A robot's tool plate moves outside a sheet hood while the carriage that drives it stays inside. Two spacers connect them through upright slots, 12.5 mm wide and 166 mm long, over a stroke of 120 mm. Carriage and plate stand 11 mm apart, and at each spacer both offer M5 fixings 20 mm apart, one above the other, with a 4 mm pin hole 5 mm deep midway. A jammed tool puts 185 N on each spacer, 19 mm ahead of the carriage. The hood has to lift off once the spacers are out, so nothing may stay behind in the slots. With two in every robot, 400 are needed a year.

Each spacer is a plain block, 10 × 40 × 11 mm, milled from 6061-T6 flat bar with both ends faced, since its length sets the tool plate square.

At 10 mm wide it clears the slot by 1.25 mm on each side. At 40 mm high it uses 160 of the slot's 166 mm over the stroke. The height also spreads the two screws; 185 N × 19 mm bends the section with about 1.5 MPa, holes included.

Two 5.5 mm holes let the plate's screws run through into the carriage, so the leg needs no threads. Between them a hole reamed 0.02 mm under size grips a 20 mm dowel that stands out 4.5 mm at each end. It locates both neighbours and leaves with the leg, which keeps the slots free for the hood.

The model, in build123d:

```python
"""Leg. Passes through a slot of the hood; z runs from the carriage to the tool plate."""

from build123d import *

CLEAR = {3: 3.4, 4: 4.5, 5: 5.5, 6: 6.6}
DOWEL_D = 4
TIGHT = 0.02
LEG_W = 10
LEG_H = 40
LEG_L = 11
LEG_SCREW_PITCH = 20


def turned(*outline):
    """A solid of revolution about z, from its (radius, z) outline."""
    with BuildPart() as solid:
        with BuildSketch(Plane.XZ):
            with BuildLine():
                Polyline(*outline, close=True)
            make_face()
        revolve(axis=Axis.Z)
    return solid.part


class Bore(BasePartObject):
    """A flat-bottomed or through bore that goes down from where it is placed, with a lead-in if it is a seat."""

    def __init__(self, d, depth, lead=0):
        mouth = [(d / 2 + lead, 0), (d / 2, -lead)] if lead else [(d / 2, 0)]
        super().__init__(turned((0, 0), *mouth, (d / 2, -depth), (0, -depth)), mode=Mode.SUBTRACT)


with BuildPart() as leg:
    with BuildSketch():
        Rectangle(LEG_W, LEG_H)
    extrude(amount=LEG_L)
    with GridLocations(1, LEG_SCREW_PITCH, 1, 2):
        Hole(CLEAR[5] / 2)
    with Locations((0, 0, LEG_L)):
        Bore(DOWEL_D - TIGHT, LEG_L, 0.3)

result = leg.part
```
